Inside the fork of a pipe camera, a small sealed housing pans from side to side and carries the zoom module. Origin: where the pan axis (y, upward) crosses the line of sight (z, forward).
- The fork's arms are 53 mm apart, its root 52.5 behind the origin. It pans 135 degrees each way.
- Two 10 mm trunnions enter along y and seat 21 from the origin. The upper is hollow for wires, with an M8 x 0.5 end. The lower drives through a 9 x 6 tongue, long along x and 2.5 high, and is held by an M3 screw.
- Thrust washers, 18 across and 1 thick, go between housing and arms, with 0.1 play each.
- A front bezel seats at z = 16, with a 5 mm spigot for a 40 mm bore and four M2 screws on a 23 mm radius, at 45 degrees to x and y.
- The module, 28 x 24, reaches back to z = -13, with plug and wires behind.
- A 6 x 3 magnet in the top, at z = -22, marks straight ahead.
- 1 bar either way. 100 yearly.

The bezel's bore and the outside are round, but the arms need flat faces. So the pod is turned to 60 mm from aluminium 6061, then milled square to 52, which leaves 0.5 mm to each arm. It is anodised.

Inside, the room is 39.5 mm round but cut flat above and below, at y = 17 and -13. The metal left there holds the trunnions: 4 mm of fine thread above, and a tongue slot with an M3 thread below. Each trunnion seat has its own O-ring groove, and a shallow recess round it locates the thrust washer.

The room runs back to z = -33, 20 mm behind the module, for its plug and the wires. The 3 mm rear wall is stressed to about 0.75 x 0.1 x 19.75^2 / 3^2 = 3.25 MPa at 1 bar. The rear edge is bevelled. Four shallow flutes mark each side.

The magnet sits 0.5 mm below the surface, so that glue covers it.

The model, in CadQuery:

```python
"""Pod."""

import cadquery as cq

PITCH = {1.6: 0.35, 2: 0.4, 2.5: 0.45, 3: 0.5, 4: 0.7, 5: 0.8, 6: 1}  # ISO 261, coarse
LEAD_IN = 0.4
END_FLOAT = 0.2  # spare depth of the tongue's slot and of the bezel's bore
GROOVE_W = 2
GROOVE_DEEP = 1.2
B6700 = (10, 15, 3, 11.6)
FORK_GAP = 26.5
THRUST_WASHER, PAN_FLOAT = (10.2, 18, 1), 0.1  # two washers centre the pod in the fork and keep grit from its seals
TRUNNION_SEAT = 21
TRUNNION_THREAD = (8, 0.5)
TONGUE = (9, 6, 2.5)
POD_FLATS = (-13, 17)
PAN_HOME_R = 22
PAN_MAGNET = (6, 3)
POD_W = 52
POD_D = 60
POD_BACK = -36
POD_FRONT = 16
POD_BORE = 40
FLUTES, FLUTE_W, FLUTE_L = (-10.5, -3.5, 3.5, 10.5), 4, 38
BEZEL_SPIGOT = 5
BEZEL_BOLT_R = 23


def drilled(plane, origin, d, depth):
    return cq.Workplane(plane, origin=origin).circle(d / 2).extrude(-depth)


def turned(points):
    """A solid turned about Z from (radius, z) points."""
    return cq.Workplane("XZ").polyline(points).close().revolve(360, (0, 0), (0, 1))


def flatted_room(radius, flats, z, height):
    """A round pocket between two heights, with corners that a long end mill leaves."""
    return (
        cq.Workplane("XY", origin=(0, 0, z))
        .circle(radius)
        .extrude(height)
        .intersect(
            cq.Workplane("XY", origin=(0, sum(flats) / 2, z))
            .rect(4 * radius, flats[1] - flats[0])
            .extrude(height)
        )
        .edges("|Z")
        .filter(lambda e: abs(e.Center().y) > 1)
        .fillet(8)
    )


POD_FLOOR, THRUST_WASHER_AT = POD_BACK + 3, FORK_GAP - PAN_FLOAT - THRUST_WASHER[2]

pod = turned(
    [
        (0, POD_BACK),
        (POD_D / 2 - 6, POD_BACK),
        (POD_D / 2, POD_BACK + 6),
        (POD_D / 2, POD_FRONT - 3),
        (POD_D / 2 - 3, POD_FRONT),
        (0, POD_FRONT),
    ]
).intersect(cq.Workplane("XY").box(POD_W, POD_W, 4 * POD_D))

for s, plane in ((-1, "XZ"), (1, "ZX")):
    flutes = (
        cq.Workplane("YZ", origin=(s * POD_W / 2, 0, 0))
        .pushPoints([(y, (POD_BACK + POD_FRONT) / 2 + 1) for y in FLUTES])
        .slot2D(FLUTE_L, FLUTE_W, 90)
        .extrude(1, both=True)
    )
    at = (0, s * THRUST_WASHER_AT, 0)
    washer = cq.Workplane(plane, origin=at).circle((THRUST_WASHER[1] + 0.2) / 2).extrude(THRUST_WASHER[2])
    pod = (
        pod.cut(flutes)
        .cut(washer)
        .cut(drilled(plane, at, B6700[0] + 2 * GROOVE_DEEP, GROOVE_W))
        .cut(drilled(plane, at, B6700[0], THRUST_WASHER_AT - TRUNNION_SEAT))
    )

pod = pod.cut(drilled("ZX", (0, TRUNNION_SEAT, 0), TRUNNION_THREAD[0], TRUNNION_SEAT))

below = (0, -TRUNNION_SEAT, 0)
pod = pod.cut(cq.Workplane("XZ", origin=below).slot2D(TONGUE[0], TONGUE[1]).extrude(-TONGUE[2] - END_FLOAT))
pod = pod.cut(drilled("XZ", below, 3, TRUNNION_SEAT))  # M3

# the glue covers the magnet
pod = pod.cut(drilled("ZX", (0, POD_W / 2, -PAN_HOME_R), PAN_MAGNET[0] + 0.1, PAN_MAGNET[1] + 0.5))

pod = pod.cut(flatted_room(POD_BORE / 2 - 0.25, POD_FLATS, POD_FLOOR, POD_FRONT - POD_FLOOR))

bezel_seat = turned(
    [
        (0, POD_FRONT - BEZEL_SPIGOT - END_FLOAT),
        (POD_BORE / 2, POD_FRONT - BEZEL_SPIGOT - END_FLOAT),
        (POD_BORE / 2, POD_FRONT - LEAD_IN),
        (POD_BORE / 2 + LEAD_IN, POD_FRONT),
        (0, POD_FRONT),
    ]
)
pod = pod.cut(bezel_seat)

result = (
    pod.copyWorkplane(cq.Workplane("XY", origin=(0, 0, POD_FRONT)))
    .polarArray(BEZEL_BOLT_R, 45, 360, 4)
    .cboreHole(2 - PITCH[2], 2, 5.5, 5.5 + 2 * PITCH[2])
)
```
